Holds two batteries down in a vehicle that may drive upside down.

Datum: midway between two frame rails, level with their tops.
- The rails are 25 mm wide, at x = ±171.5, with M5 threads at y = ±25.
- Three rubber pads, 26 mm wide in x and 60 mm long, will be glued under it at x = -104, 0 and 104. Squeezed between it and the batteries, each pushes up with about 530 N.
- The pads' upper faces are level with the rail tops. The pads are 20 mm thick before they are squeezed into the 16 mm between that level and the batteries. The battery handles end 4 mm below that level.
- The vehicle's cover lies 17 mm above the rails and sags up to 2 mm.
- Side walls stand at x = ±184.
- It comes off with hand tools whenever a battery is changed.
- 40 a year; keep it light.

Three pads push up with 1.6 kN between supports 343 mm apart. The strap may neither yield nor bow into the cover.

A flat bar of 6061-T6, 70 mm wide and 10 mm thick, bows up about 3 mm and so stays 2 mm clear of the sagging cover. At 6 mm thick it would have to bow 12 mm to carry the same push, but the pads are squeezed by only 4 mm: the middle one would go slack, and the batteries would lose more than half of their hold.

The bar is cut by laser, 364 mm long, which leaves 2 mm to each wall. Six 24 mm holes take off 73 g. They are 52 mm apart, so that 28 mm bridges remain between them and each 26 mm pad has full metal behind it. The weakest section is at the holes next to the middle, where 75 N m on a net width of 46 mm gives 98 MPa, well under half the yield strength.

Four 5.5 mm holes take the M5 screws.

The model, in CadQuery:

```python
"""Battery strap."""

import cadquery as cq

BODY_W = 406
SIDE_T = 19
INNER_X = BODY_W / 2 - SIDE_T
CLEAR = {3: 3.4, 4: 4.5, 5: 5.5, 6: 6.6, 8: 9}
TUBE = 25
RAIL_X = INNER_X - TUBE / 2
STRAP_NUTS = (35, 85)
BATTERY_Y = 60
STRAP_W = 70
STRAP_T = 10
STRAP_HOLE = 24
STRAP_PITCH = 52
STRAP_HOLES = 6
TRAY_EDGE = 182
STRAP_SCREWS = [(s * RAIL_X, y - BATTERY_Y) for s in (1, -1) for y in STRAP_NUTS]

strap = (
    cq.Workplane("XY")
    .box(2 * TRAY_EDGE, STRAP_W, STRAP_T, centered=(True, True, False))
    .edges("|Z")
    .fillet(4)
    .faces(">Z")
    .workplane(origin=(0, 0, STRAP_T))
    .rarray(STRAP_PITCH, STRAP_PITCH, STRAP_HOLES, 1)
    .hole(STRAP_HOLE)
    .faces(">Z")
    .workplane(origin=(0, 0, STRAP_T))
    .pushPoints(STRAP_SCREWS)
    .hole(CLEAR[5])
)

result = strap
```
